Four supports hold a mist unit above a robot's steel deck. Each must meet these points, with heights from the deck's top:

- The unit's ABS floor is 3 mm thick. Its underside lies at 22, with a 9 mm hole over each support.
- An M5 screw with a 15 mm washer comes from above, through floor and support, into a nut in the deck. The plastic must not be crushed or creep loose.
- Inside the unit a 12.7 mm pillar, its end chamfered by 0.5, stands on the floor, its axis 18 from the support's. It brings down most of the weight, and should find support under its edge.
- That pillar's own screw head, 9.5 across and 2.75 high, hangs below the floor on the pillar's axis.
- Load: 24 kg in all; allow 120 N on one support.
- Disinfectant splashes. 2,000 a year.

The diameter is caught between two neighbours. The pillar's end face, 11.7 across inside its chamfer, comes within 12.15 mm of the support's axis, and its screw head within 13.25. A 25.4 mm bar has a radius of 12.7: it reaches 0.55 mm under the pillar's face and clears the head by 0.55. The upper edge stays square, so that this small overlap isn't lost.

The body is 22 high. A spigot of 8.4 mm stands on it and enters the floor's hole. It is 2.9 high against the floor's 3, so the washer squeezes the ABS by 0.1 and then meets metal. The screw can be tight without crushing the plastic.

Bore 5.5 for the M5. The piece is round throughout, so it is turned from aluminium bar and parted off. Disinfectants, above all those with chlorine, pit bare aluminium where splashes stay in the joints, so the piece must be anodised, 15 µm thick and sealed. 120 N is trivial for it.

CAD program (CadQuery, mm):

```python
"""Foot."""

import cadquery as cq

CLEAR = {3: 3.4, 4: 4.5, 5: 5.5, 6: 6.6}  # clearance holes, ISO 273 medium
DECK_Z = 350
SEAM_Z = 513
BOX_BOTTOM = -141
WALL = 3
FOOT_D = 25.4
FOOT_SPIGOT = 9
FOOT_H = SEAM_Z + BOX_BOTTOM - DECK_Z


def turned(points):
    """Revolves a half section, given as (diameter, z), about z."""
    return cq.Workplane("XZ").polyline([(d / 2, z) for d, z in points]).close().revolve(360, (0, 0), (0, 1))


FOOT_TOP = FOOT_H + WALL - 0.1  # the spigot limits how far the screw squeezes the housing's floor
FOOT_SECTION = [(CLEAR[5], 0), (FOOT_D - 1, 0), (FOOT_D, 0.5), (FOOT_D, FOOT_H), (FOOT_SPIGOT - 0.6, FOOT_H), (FOOT_SPIGOT - 0.6, FOOT_TOP - 0.3),
                (FOOT_SPIGOT - 1.2, FOOT_TOP), (CLEAR[5], FOOT_TOP)]

result = turned(FOOT_SECTION)
```
